- This beam joins the two front legs of a wheeled lifting machine to its central spine.
- Datum: the beam's middle, 100 above the floor; y points forward.
- Legs: box sections 50 wide and 120 tall, running forward from the beam's ends, with centre lines at x = ±320. Each carries its wheels' axle at y = 255. Its front end has a welded cap. Of the four M6 holes tapped in its sides at y = 107 for the wheel guards, the lower two, 75 above the floor, stay unused.
- Spine: bolts to a steel pad 130 wide, 96 tall and 16 thick, which is fixed to the middle of the beam's rear face at y = −25.
- Load: the front wheels carry 4.5 kN together. On an uneven floor one leg may carry it all.
- The underside must stay at least 30 above the floor.
- Wet workshop floors; no open pockets that hold water.
- 20 a year.

With one leg carrying 4.5 kN at 255 mm ahead, the beam is twisted by 1.15 kN·m, so it should be a closed section. I use S355 box, 50 × 120 × 8, the same outside size as the legs.

Shear from the twist is 1.15 × 10⁶ / (2 × 42 × 112 × 8) = 15 MPa. Bending at the pad's edge, also 4.5 kN over 255 mm, gives about 19 MPa. Both are low, which leaves plenty for the welds.

The ends are sawn at 45°, 640 apart on the centre line, with the long side to the rear. Cut to match and welded all round, the legs cover the beam's ends, so it needs no caps of its own. Beam and legs are then one hollow, though. The legs' front ends are capped, but water can still get in by the four unused M6 holes in the two legs, and it has no way out. Each of these holes must be shut with an M6 × 8 set screw in thread sealant. A square butt joint would leave an open tube end at each corner.

The corners have a 12 mm radius, so the rear face is flat over 96 mm, just the pad's height. The underside is 40 above the floor. Two saw cuts make the piece; it needs no holes.

CAD program (FreeCAD, mm):

```python
"""Cross beam, drawn along z from its middle; here x points forward and y up."""

import math
import FreeCAD as App
import Part
from FreeCAD import Vector


def tan(degrees):
    return math.tan(math.radians(degrees))


BEAM_W, BEAM_H, BEAM_WALL, BEAM_R = 50, 120, 8, 12
HALF_TRACK = 320


def rounded_bar(width, height, radius, half_length):
    bar = Part.makeBox(width, height, 2 * half_length,
                       Vector(-width / 2, -height / 2, -half_length))
    corners = [e for e in bar.Edges if e.BoundBox.ZLength > half_length]
    return bar.makeFillet(radius, corners)


def box_section(width, height, wall, radius, half_length):
    outer = rounded_bar(width, height, radius, half_length)
    inner = rounded_bar(width - 2 * wall, height - 2 * wall, radius - wall, half_length)
    return outer.cut(inner)


def saw_cut(shape, z, keep, mitre=0, bevel=0):
    """A slanted saw cut through the axis at z."""
    normal = Vector(-tan(mitre), -tan(bevel), 1)
    size = 4 * BEAM_H
    bottom = -size if keep == "top" else 0
    waste = Part.makeBox(size, size, size, Vector(-size / 2, -size / 2, bottom))
    waste.Placement = App.Placement(Vector(0, 0, z), App.Rotation(Vector(0, 0, 1), normal))
    return shape.cut(waste)


beam = box_section(BEAM_W, BEAM_H, BEAM_WALL, BEAM_R, HALF_TRACK + BEAM_W)
beam = saw_cut(beam, -HALF_TRACK, "top", mitre=45)
beam = saw_cut(beam, HALF_TRACK, "bottom", mitre=-45)

result = beam
Part.show(result)
```
